Three rubber balls, each 18 mm across with an 8 mm neck grooved for 3 mm sheet, carry one corner of a drone's camera gimbal, and this part holds them from below. Taking the middle of the bracket above as the datum, the balls stand at (-20, -17), (20, -17) and (0, -33) mm; the bracket's foot, 17 mm wide and 8 mm deep, is centred on the datum and has M2.5 threads at (±5, 0). A 3 g landing presses 22 N on the three balls together, the rubber is stretched in by hand and must not be cut, and 800 parts are needed a year.

The balls' grooves call for 3 mm sheet, so the part is laser-cut from 6061 and stays flat.

The outline is drawn 9 mm outside the ball centres, the ball's own radius. Each 8 mm hole then has a 5 mm rim, and the rubber is supported to its full width. The same margin carries the outline round the bracket's foot, where two 2.9 mm holes take the screws. Overall it measures 58 × 48 mm.

The balls hang out to one side of the bracket. Their 22 N acts 18 mm beyond its edge, where the plate is 40 mm wide: about 7 MPa.

A laser leaves sharp edges that would nick the necks as they are pulled through. The plates are therefore tumbled before anodising.

The part in CadQuery (millimetres):

```python
"""Damper plate."""

import cadquery as cq

THICK_T = 3
BALL_D = 18
BALL_NECK = 8
BRACKET_SCREW = 5
BALLS = [(-20, -17), (20, -17), (0, -33)]  # from the bracket, toward the pan axis

plate = (
    cq.Workplane("XY")
    .polyline([BALLS[0], BALLS[2], BALLS[1], (7, -3), (-7, -3)])
    .close()
    .offset2D(BALL_D / 2)
    .pushPoints(BALLS)
    .circle(BALL_NECK / 2)
    .pushPoints([(BRACKET_SCREW, 0), (-BRACKET_SCREW, 0)])
    .circle(1.45)
    .extrude(THICK_T)
)

result = plate
```
